- A toy villa has a small balcony on its end wall; this part is the floor.
- Datum: middle of the balcony on the wall's outer face, level with the floor's underside.
- Wall: 2 mm thick, with two level slots, 9.7 x 1.9 mm, centred 12 mm either side of the datum and 1 mm above it.
- Railing: a separate U-shaped piece fixed to the wall by its own tabs. It is 52 mm wide outside, its lower edge is 2 mm above the datum, and its front panel lies 11 to 13 mm out from the wall.
- An awning's top lies 4.5 mm below the datum.
- Load: its own weight; the railing carries itself.
- A child pushes it in from outside, without glue. Kits ship flat and stay indoors.
- Quantity: 100,000 a year.

The floor only has to carry itself, so a flat cantilever of 2 mm foam board is enough, and a bracket would crowd the awning below. It is cut in one stroke on a steel-rule die.

At 2 mm thick, the plate fills the height between the datum and the railing's lower edge. It is 54 mm wide, 1 mm more than the railing at each side, and ends 11 mm out, in line with the inner face of the railing's front panel. The outer corners are rounded to 1 mm.

Two tabs, 10 mm wide and 4.5 mm long, go through the wall and stand 2.5 mm out inside. The slots squeeze them by 0.1 mm across the board. The shoulders beside the tabs bear on the wall's face and keep the plate level.

CAD program (CadQuery, mm):

```python
"""Balcony floor."""

import cadquery as cq

T = 2
TAB = 10
PROUD = T + 2.5
LEAD_R, EDGE_R = 1.5, 1  # corners of the tabs; outer corners of the plate
FLOOR_W = 54
FLOOR_OUT = 11
FLOOR_TABS = (-12, 12)

tabs = (
    cq.Workplane("XY")
    .pushPoints([(-PROUD / 2, y) for y in FLOOR_TABS])
    .rect(PROUD, TAB)
    .extrude(T)
)

floor = (
    cq.Workplane("XY")
    .box(FLOOR_OUT, FLOOR_W, T, centered=(False, True, False))
    .union(tabs)
    .edges("|Z").edges(">X").fillet(EDGE_R)
    .edges("|Z").edges("<X").fillet(LEAD_R)
)

result = floor
```
